- Behind an incubator's chamber wall, this part encloses the air's path over evaporator and heater. Air is at 5 to 60 °C; condensate wets it.
- Datum: box centre on the wall's rear face; x right seen from behind, z up, mm.
- Wall screws, M4, driven from the chamber: x ±77, ±231, z ±112. A grommet 20 mm across stands out at (205, 128).
- Inside: 123 mm fans at x ±187; evaporator 180 high above a 10 mm pan; heater loops reaching 81 back.
- Removable rear panel: a cross of 496 × 124 and 256 × 192, M4 screws at (±70, ±88), (±215, ±54). The heater, 207 × 155, leaves through it.
- Rear passages: 6.35 mm pipes at (−170, 75), (−165, −75); sensor's 8.7 mm nut shank at (160, −80); 19 mm grommets at (±215, −82).
- Drain: 9.5 mm tube, downward, x 0, 38 from the wall.
- Room: 546 wide, 136 deep.
- 400 yearly.

Condensate settles here, so the box is stainless. At 400 a year it is laser-cut and folded from one 1.21 mm sheet, which needs no dedicated tool. The narrow slits at the corners are caulked.

The fans set the width: at 504 mm outside, their frames clear the ends by about 2 mm. The height of 206 mm takes the evaporator with the pan below it. The depth of 98 mm leaves 17 mm between the heater's loops and the panel behind them.

Flanges 19 mm high at top and bottom carry the wall screws. The ends stop 0.3 mm short of the wall, so that the flanges seat first. A round notch of 15 mm radius in the upper flange clears the grommet.

The rear window is a cross 16 mm smaller all round than its panel. That leaves a rim for the screws, and its 224 × 160 mm middle passes the heater.

The sheet would hold fewer than two turns of an M4 thread, so the screw holes are 5.4 mm, for pressed-in nuts. Pipes pass through 9 mm holes with 1.3 mm clearance.

The model, in build123d:

```python
"""Air box. The brief's datum lies at (0, 198.1, 402) here; +y points toward the chamber, z up."""

from build123d import *

PANEL_T = 1.9
THIN_T = 1.21
WALL_Y = 200
WALL_BACK = WALL_Y - PANEL_T
GROMMET_HOLE = 19
NUT_HOLE = 5.4
WALL_GROMMETS = [(236, 60), (205, 530)]
AIR_Z, AIR_HALF, AIR_HIGH, AIR_BACK = 402, 252, 206, 100
AIR_LOW, AIR_TOP = AIR_Z - AIR_HIGH / 2, AIR_Z + AIR_HIGH / 2
AIR_SCREWS = [(x, AIR_Z + s * 112) for x in (-231, -77, 77, 231) for s in (-1, 1)]
SERVICE_WINDOW = [(224, 160), (464, 92)]
SERVICE_SCREWS = [(s * x, AIR_Z + k * z) for x, z in ((70, 88), (215, 54)) for s in (-1, 1) for k in (-1, 1)]
DRAIN_Y = 160
DRAIN_D = 9.525
PROBE_AT = (160, 322)
AIR_GROMMETS = [(s * 215, 320) for s in (-1, 1)]
TUBE_D = 7.938
TUBE_PITCH = 30
TUBE_Z = [TUBE_PITCH * (k - 2.5) for k in range(6)]
SUCTION_X = -170
CAPILLARY_D = 2.2
BRAZE_ROOM = 18  # width of the pipes' holes in the insulation behind this sheet, which leaves room for brazing; not cut here
FEED_X = SUCTION_X + (TUBE_D + CAPILLARY_D) / 2  # the capillary is soldered along the suction line
EVAP_IN = AIR_Z + TUBE_Z[0]
EVAP_OUT = AIR_Z + TUBE_Z[-1]
AIR_PORTS = [((SUCTION_X, EVAP_OUT), 9, BRAZE_ROOM), ((FEED_X, EVAP_IN), 9, BRAZE_ROOM), (PROBE_AT, 8.7, 13), *[(q, GROMMET_HOLE, 26) for q in AIR_GROMMETS]]  # place, hole in the sheet, hole in its insulation


def at_x(x):
    return Plane.YZ.offset(x)


def at_y(y):
    """Looks toward the rear."""
    return Plane.XZ.offset(-y)


def at_z(z):
    return Plane.XY.offset(z)


def outline(*corners):
    """A face through corners (u, v) or (u, v, radius)."""
    face = Face(Wire.make_polygon([c[:2] for c in corners]))
    for u, v, radius in (c for c in corners if len(c) > 2):
        face = face.fillet_2d(radius, [face.vertices().sort_by_distance((u, v, 0))[0]])
    return face if face.normal_at().Z > 0 else -face


def beside(points, gap):
    """The line that runs gap to the left of points."""
    p = [Vector(q) for q in points]
    left = [(b - a).normalized().rotate(Axis.Z, 90) for a, b in zip(p, p[1:])]
    return [tuple(q + (m + n) * (gap / (1 + m.dot(n))))[:2] for q, m, n in zip(p, left[:1] + left, left + left[-1:])]


def bent(plane, points, width, t=PANEL_T, r=None):
    """Adds sheet that is bent along points, lies to their left, and is width wide about plane."""
    r, p = r or t, [Vector(q) for q in points]
    lefts = [(b - a).cross(c - b).Z > 0 for a, b, c in zip(p, p[1:], p[2:])]
    near, far = ([line[0], *[(*q, r + t * (left == outer)) for q, left in zip(line[1:], lefts)], line[-1]] for line, outer in ((points, True), (beside(points, t), False)))
    extrude(plane.offset(-width / 2) * outline(*near, *far[::-1]), width)


def holes(plane, points, d, depth):
    """Cuts holes that reach depth to both sides of plane."""
    with Locations(*[plane * Pos(*p) for p in points]):
        Cylinder(d / 2, 2 * depth, mode=Mode.SUBTRACT)


def service_outline(lap):
    with BuildSketch() as cross, Locations((0, AIR_Z)):
        for wide, high in SERVICE_WINDOW:
            RectangleRounded(wide + 2 * lap, high + 2 * lap, 5)
    return cross.sketch


window = service_outline(0)
with BuildPart() as p:
    bent(at_x(0), [(WALL_BACK - THIN_T, AIR_TOP + 19), (WALL_BACK - THIN_T, AIR_TOP), (AIR_BACK, AIR_TOP), (AIR_BACK, AIR_LOW), (WALL_BACK - THIN_T, AIR_LOW), (WALL_BACK - THIN_T, AIR_LOW - 19)], 2 * AIR_HALF - 4 * THIN_T, THIN_T)
    bent(at_z(AIR_Z), [(-AIR_HALF, WALL_BACK - 0.3), (-AIR_HALF, AIR_BACK), (AIR_HALF, AIR_BACK), (AIR_HALF, WALL_BACK - 0.3)], AIR_HIGH - 4 * THIN_T, THIN_T)
    with BuildSketch(at_y(WALL_BACK)), Locations(WALL_GROMMETS[1]):
        Circle(15)
    extrude(amount=THIN_T, mode=Mode.SUBTRACT)
    holes(at_y(WALL_BACK), AIR_SCREWS, NUT_HOLE, THIN_T)
    holes(at_z(AIR_LOW), [(0, DRAIN_Y)], DRAIN_D + 0.2, THIN_T)
    extrude(at_y(AIR_BACK) * window, -THIN_T, mode=Mode.SUBTRACT)
    holes(at_y(AIR_BACK), SERVICE_SCREWS, NUT_HOLE, THIN_T)
    for place, d, _ in AIR_PORTS:
        holes(at_y(AIR_BACK), [place], d, THIN_T)

result = p.part
```
